- Connects a suction cup's metal core to the gripper's port and carries the air between them. All heights are from the stud's lower end, z = 0.
- Core: the end rests on a flat floor with a 6.5 mm air hole, countersunk to 8.5 mm. G3/8 female thread from z = 3 to 12.9. The core's shoulder, at z = 14, must meet the gripper first.
- Gripper: flat face at z = 14, with a G1/4 female port 12 mm deep.
- Driven into the core from the port end with a 6 mm hexagon key, 5 N m. Anaerobic adhesive locks and seals the G3/8 thread.
- Air: hose of 4 mm bore, not to be throttled.
- Loads: 100 N pull; 78 N sideways at z = -9; port tightened to 12 N m, never past 20.
- Oily surroundings, up to 60 °C.
- Mass up to 11 g; 20,000 needed a year.

Tightening, not lifting, sizes this piece. At 20 N m on an oily thread (factor 0.12) the port thread pulls 12.7 kN. The neck, 11.16 mm outside and 6.2 mm inside, has 67.6 mm², so it sees 187 MPa before torsion. Aluminium 6061-T6 bears that, and the stud weighs 9 g; steel would weigh about 26 g.

It is turned from bar. The G3/8 plug stops at z = 13.7, 0.3 mm under the shoulder, so the core seats on the gripper. The neck starts there and is thinner than the G1/4 thread's root, so the thread runs out before the gripper's face. The top at z = 24 leaves 2 mm to the port's bottom.

The 6.2 mm bore passes more air than the hose. It is also just wider than the 6.1 mm socket's flats, so the broach cuts only six corners. The socket is 8 mm deep and ends above the neck's narrowest part. Chamfers lead in the key and both threads.

The model, in CadQuery:

```python
"""Stud."""

import math
import cadquery as cq

HEIGHT = 38
SHOULDER_Z = 28
PITCH = 1.337
THREAD_ANGLE = 55
THREAD_DEPTH = 0.856
THREAD_FLAT = PITCH / 6  # the rounding of crest and root is drawn flat
G14_D = 13.157  # G1/4 A, into the gripper's holder, where the fitter seals it
G38_D = 16.662  # G3/8, stud in insert; its seven turns outlast the stud's neck
INSERT_Z = 11
FLOOR = 3  # takes the thrust of the tightened stud
STUD_Z = INSERT_Z + FLOOR
STUD_H = HEIGHT - STUD_Z
PLUG_SUNK = 0.3  # under the shoulder, so that the boss seats on the holder
PLUG_H = SHOULDER_Z - PLUG_SUNK - STUD_Z
THREAD_CHAMFER = 1
THREAD_START = STUD_H + PITCH / 2
THREAD_TURNS = 7
NECK_D = G14_D - 2 * THREAD_CHAMFER
NECK_H = 2
NECK_BLEND = 0.6
BORE_D = 6.2
BORE_MOUTH_D = 8
HEX_KEY = 6  # ISO 2936; the stud is driven home with 5 N m
SOCKET_AF = HEX_KEY + 0.1
SOCKET_TURN = 30
SOCKET_DEPTH = 8


def thread_turn():
    """One turn of the G1/4 thread's groove, right-handed, from z = 0."""
    root, reach, flat = G14_D / 2 - THREAD_DEPTH, THREAD_CHAMFER, THREAD_FLAT / 2
    flank = flat + reach * math.tan(math.radians(THREAD_ANGLE / 2))
    helix = cq.Wire.makeHelix(PITCH, PITCH, root)
    return (
        cq.Workplane("XZ")
        .polyline([(root, -flat), (root + reach, -flank), (root + reach, flank), (root, flat)])
        .close()
        .sweep(helix, isFrenet=True)
    )


groove = thread_turn()
bore, plug, neck, thread = BORE_D / 2, G38_D / 2, NECK_D / 2, G14_D / 2
mouth = BORE_MOUTH_D / 2
stud = (
    cq.Workplane("XZ")
    .moveTo(mouth, 0)
    .lineTo(plug - THREAD_CHAMFER, 0)
    .lineTo(plug, THREAD_CHAMFER)
    .lineTo(plug, PLUG_H - THREAD_CHAMFER)
    .lineTo(plug - THREAD_CHAMFER, PLUG_H)
    .lineTo(neck + NECK_BLEND, PLUG_H)
    .tangentArcPoint((neck, PLUG_H + NECK_BLEND), relative=False)
    .lineTo(neck, PLUG_H + NECK_H)
    .lineTo(thread, PLUG_H + NECK_H + THREAD_CHAMFER)
    .lineTo(thread, STUD_H - THREAD_CHAMFER)
    .lineTo(thread - THREAD_CHAMFER, STUD_H)
    .lineTo(mouth, STUD_H)
    .lineTo(bore, STUD_H - (mouth - bore))
    .lineTo(bore, mouth - bore)
    .close()
    .revolve(360, (0, 0, 0), (0, 1, 0))
)

# The bare G1/4 thread, running out in the neck
for turn in range(1, THREAD_TURNS + 1):
    stud = stud.cut(groove.translate((0, 0, THREAD_START - turn * PITCH)))

# Hexagon socket, broached into the air bore
socket = (
    cq.Workplane("XY")
    .workplane(offset=STUD_H)
    .transformed(rotate=(0, 0, SOCKET_TURN))
    .polygon(6, SOCKET_AF / math.cos(math.radians(30)))
    .extrude(-SOCKET_DEPTH)
)

result = stud.cut(socket)
```
